On the drive shaft of a small crawler's track, two roller bearings NJ205 (25 x 52 x 15) sit side by side, and this part keeps their inner rings apart. The shaft is 25 mm in diameter. In the housing, a shoulder 14 mm wide with a 46 mm bore separates the outer rings, and the inner rings must stand equally far apart. Toward each other the inner rings have no rib: their end faces reach out to about 31.5 mm, and their bores have a corner radius of 1 mm. A bolt at the shaft's end clamps rings, spacer and sprocket hub together with up to 25 kN, and everything turns as one at 56 rpm, in grease. With two in each machine, the shop needs 80 a year.

Length is the one size that matters: 14 mm, the same as the housing's shoulder, so that clamping the inner rings doesn't load the rollers' ribs. Both faces must be flat and parallel, so the part is turned from tube, parted off and then faced to length.

The bore is 25.2 mm and slips over the shaft. The outside is 32 mm, 7 mm clear of the housing's bore. With 0.3 mm chamfers the end faces reach 31.4 mm, just within the rings' faces. Less the rings' corner radius, about 200 mm² touch, and 25 kN presses them with 125 MPa, which mild steel S235 carries. Zinc plating keeps it from rusting on the shelf; in the machine it lies in grease.

CAD program (build123d, mm):

```python
"""Bearing spacer."""

import math
from build123d import *

DRIVE_BEARINGS = (-3, 26)
BEARINGS = {"7001": (12, 28, 8), "71902": (15, 28, 7), "6202": (15, 35, 11), "6204": (20, 47, 14), "NJ205": (25, 52, 15), "61813": (65, 85, 10)}


def outline(*corners):
    """A face through corners (x, y); a third number rounds that corner, or bevels it if it is negative."""
    spots, runs = [Vector(c[0], c[1]) for c in corners], []
    for k, corner in enumerate(corners):
        here, size = spots[k], corner[2] if len(corner) > 2 else 0
        back, on = (spots[k - 1] - here).normalized(), (spots[(k + 1) % len(spots)] - here).normalized()
        half = math.acos(max(-1, min(1, back.dot(on)))) / 2
        reach = size / math.tan(half) if size > 0 else -size
        crown = here + (back + on).normalized() * (size / math.sin(half) - size) if size > 0 else None
        runs.append((here + back * reach, crown, here + on * reach))
    edges = []
    for (a, crown, b), following in zip(runs, runs[1:] + runs[:1]):
        if crown is not None:
            edges.append(Edge.make_three_point_arc(a, crown, b))
        elif (b - a).length > 1e-6:
            edges.append(Edge.make_line(a, b))
        if (following[0] - b).length > 1e-6:
            edges.append(Edge.make_line(b, following[0]))
    face = Face(Wire(edges))
    return face if face.normal_at().Z > 0 else -face


def lathe(*corners):
    """Half the section of a turned piece, from corners (diameter, z[, radius or -bevel])."""
    return Plane.XZ * outline(*[(c[0] / 2, *c[1:]) for c in corners])


bore = 25.2
outside = 32
length = DRIVE_BEARINGS[1] - DRIVE_BEARINGS[0] - BEARINGS["NJ205"][2]

with BuildPart() as sleeve:
    revolve(lathe((bore, 0, -0.3), (outside, 0, -0.3), (outside, length, -0.3), (bore, length, -0.3)), Axis.Z)

result = sleeve.part
```
